In a folding robot arm, each lower link hangs from the link above and is turned by a belt. This part is the rotating half of such a pivot.

Heights are from the lower link's top face, upward.

- Two ball bearings, 20 × 32 × 7 mm, run on a fixed post. Their outer rings start at −7.5 and +16 mm and need a press fit.
- The post widens to 37 mm diameter from +23.5 mm up.
- The belt is 12 mm wide, 5 mm HTD pitch, at +14 to +26 mm, and needs 30 teeth without play. Nothing else guides its lower edge.
- The lower link has a 6 mm wall with a 38 mm bore, six M4 screws on a 48 mm circle and a 3 mm dowel on the same circle.
- The opening round the part is 60 mm.
- Loads: 14 N m tipping, 5.7 N m from the belt.
- 300 a year.

Pulley, bearing housing and link flange share one axis, so they are one piece of 6061-T6, turned and then grooved. Separate parts would each add a fit and some play.

Two 31.98 mm seats, with a 29 mm shoulder between them, hold the outer rings 23.5 mm apart. The tipping load is then 14 / 0.0235 = 600 N per bearing.

The teeth are 46.6 mm across the tips and 13 mm long. Grooves 2.16 mm deep leave about 5 mm of wall over the upper seat. Below them the body widens to 58 mm. It guides the belt's lower edge, holds the M4 threads and the dowel, and still passes the 60 mm opening.

A boss just under 38 mm, 7.5 mm long, centres the link and also surrounds the lower bearing. At the top, a 38 mm recess clears the post's 37 mm shoulder by 0.5 mm all round and leaves 2.1 mm of wall under the grooves.

CAD program (build123d, mm):

```python
"""Small hub. z = 0 is the upper link's underside, 1.5 mm above the lower link's top face."""

from math import asin, cos, degrees, pi, radians, sin
from build123d import *

PITCH = {2: 0.4, 2.5: 0.45, 3: 0.5, 4: 0.7, 5: 0.8, 6: 1}
CORE = {2: 1.6, 2.5: 2.05, 3: 2.5, 4: 3.3, 5: 4.2, 6: 5}
LEAD_IN = 0.5
PLAY = 0.04
PRESS = 0.02
B6804 = (20, 32, 7, 23.8)
SEAT = B6804[1] - PRESS
RING_W = B6804[2]
OUTER_SHOULDER = 29
HTD5 = (5, 0.57, 3.2, 2.2, 1.7, 0.5)
GROOVE_FLANK = 6
TIGHT_HTD5 = (*HTD5[:2], 3.05, 2.16, *HTD5[4:])  # the root of the arm's grooves has the round of the belt's teeth, and leaves them no play
LINK_GAP = 1.5
ARM_TEETH = ((60, 30), (30, 30), (20, 40))
TEETH_Z = (12, 25)
POST_FLANGE = 37
POST_BEARINGS = (14.5, -9)
HUB_D = 58
HUB_PILOT = 38
HUB_CIRCLE = 48
HUB_DOWEL = (0, 24)


def ring_of(count, circle, first=0, centre=(0, 0)):
    return [polar(circle / 2, first + 360 * k / count, centre) for k in range(count)]


def polar(r, angle, centre=(0, 0)):
    return centre[0] + r * cos(radians(angle)), centre[1] + r * sin(radians(angle))


def pad(shape, z0, z1, on=Plane.XY, mode=Mode.ADD):
    extrude(on.offset(min(z0, z1)) * shape, amount=abs(z1 - z0), dir=on.z_dir, mode=mode)


def pocket(shape, z0, z1, on=Plane.XY):
    pad(shape, z0, z1, on, Mode.SUBTRACT)


def half_section(*corners):
    """Corners (diameter, z) or (diameter, z, chamfer), as a face beside the z axis."""
    points, places = [], [Vector(c[0] / 2, 0, c[1]) for c in corners]
    for k, corner in enumerate(corners):
        here, beside = places[k], (places[k - 1], places[(k + 1) % len(places)])
        points += [here + (other - here).normalized() * corner[2] for other in beside] if len(corner) > 2 else [here]
    return Face(Wire.make_polygon(points))


def turned(*corners, mode=Mode.ADD):
    revolve(half_section(*corners), Axis.Z, mode=mode)


def spots(points, z, under=False, on=Plane.XY):
    """Places for holes or screws that go in at z, from above or from under."""
    return [on.location * Pos(x, y, z) * Rot(180 if under else 0, 0, 0) for x, y in points]


def holes(steps, points, z, under=False, on=Plane.XY):
    """Holes whose wall runs through steps (diameter, depth)."""
    tool = Solid.revolve(half_section((0, 0), *((d, -depth) for d, depth in steps), (0, -steps[-1][1])), 360, Axis.Z)
    add([place * tool for place in spots(points, z, under, on)], mode=Mode.SUBTRACT)


def tapped(m, depth):
    return [(m, 0), (m, depth), (CORE[m], depth), (CORE[m], depth + 2 * PITCH[m])]


def reamed(d, depth):
    return [(d, 0), (d, depth), (round(d) - 0.2, depth), (round(d) - 0.2, depth + 0.8)]


def tip_r(teeth, belt):
    return teeth * belt[0] / (2 * pi) - belt[1]


def groove_side(teeth, belt, offset=0):
    """Half an HTD groove that lies along x, or a cutter's path beside it: the root's middle, both ends of the flank, and the middle and end of the mouth's round."""
    tip, root_r, mouth_r = tip_r(teeth, belt), belt[2] / 2, belt[5]
    root = tip - belt[3] + root_r, 0
    half = GROOVE_FLANK + degrees(asin((root_r + mouth_r - root[0] * sin(radians(GROOVE_FLANK))) / (tip - mouth_r)))
    mouth, inward = polar(tip - mouth_r, half), GROOVE_FLANK - 90
    return [polar(root_r - offset, angle, root) for angle in (180, inward + 180)] + [polar(mouth_r + offset, angle, mouth) for angle in (inward, (inward + half) / 2, half)]


def grooves(teeth, belt, z0, z1, first=0):
    """A timing pulley's grooves: a round root, flanks that open, and a round into each land."""
    tip, (bottom, *left) = tip_r(teeth, belt), groove_side(teeth, belt)
    right, pitch = [(x, -y) for x, y in left], 360 / teeth
    tooth = [Edge.make_three_point_arc(*right[:0:-1]), Edge.make_line(right[1], right[0]), Edge.make_three_point_arc(right[0], bottom, left[0]), Edge.make_line(*left[:2]),
             Edge.make_three_point_arc(*left[1:]), Edge.make_three_point_arc(left[3], polar(tip, pitch / 2), Vector(right[3]).rotate(Axis.Z, pitch))]
    rim = Wire([edge.rotate(Axis.Z, first + k * pitch) for k in range(teeth) for edge in tooth])
    pocket(Sketch([Face(Wire.make_circle(tip + 1), [rim])]), z0, z1)


HUB_HOLES = ring_of(6, HUB_CIRCLE)
teeth = ARM_TEETH[0][1]
body = HUB_D

tip, face, low, high = 2 * tip_r(teeth, HTD5), -LINK_GAP, POST_BEARINGS[1], POST_BEARINGS[0] + RING_W
with BuildPart() as part:
    turned((SEAT, low, LEAD_IN), (HUB_PILOT - PLAY, low, LEAD_IN), (HUB_PILOT - PLAY, face), (body, face, 0.3), (body, TEETH_Z[0]), (tip, TEETH_Z[0]), (tip, TEETH_Z[1], 0.3),
           (POST_FLANGE + 1, TEETH_Z[1], 0.3), (POST_FLANGE + 1, high), (SEAT, high, LEAD_IN), (SEAT, POST_BEARINGS[0]),
           (OUTER_SHOULDER, POST_BEARINGS[0]), (OUTER_SHOULDER, low + RING_W), (SEAT, low + RING_W))
    grooves(teeth, TIGHT_HTD5, *TEETH_Z)
    holes(tapped(4, 7.5), HUB_HOLES, face, under=True)
    holes(reamed(3 - PRESS, 5), [HUB_DOWEL], face, under=True)

result = part.part
```
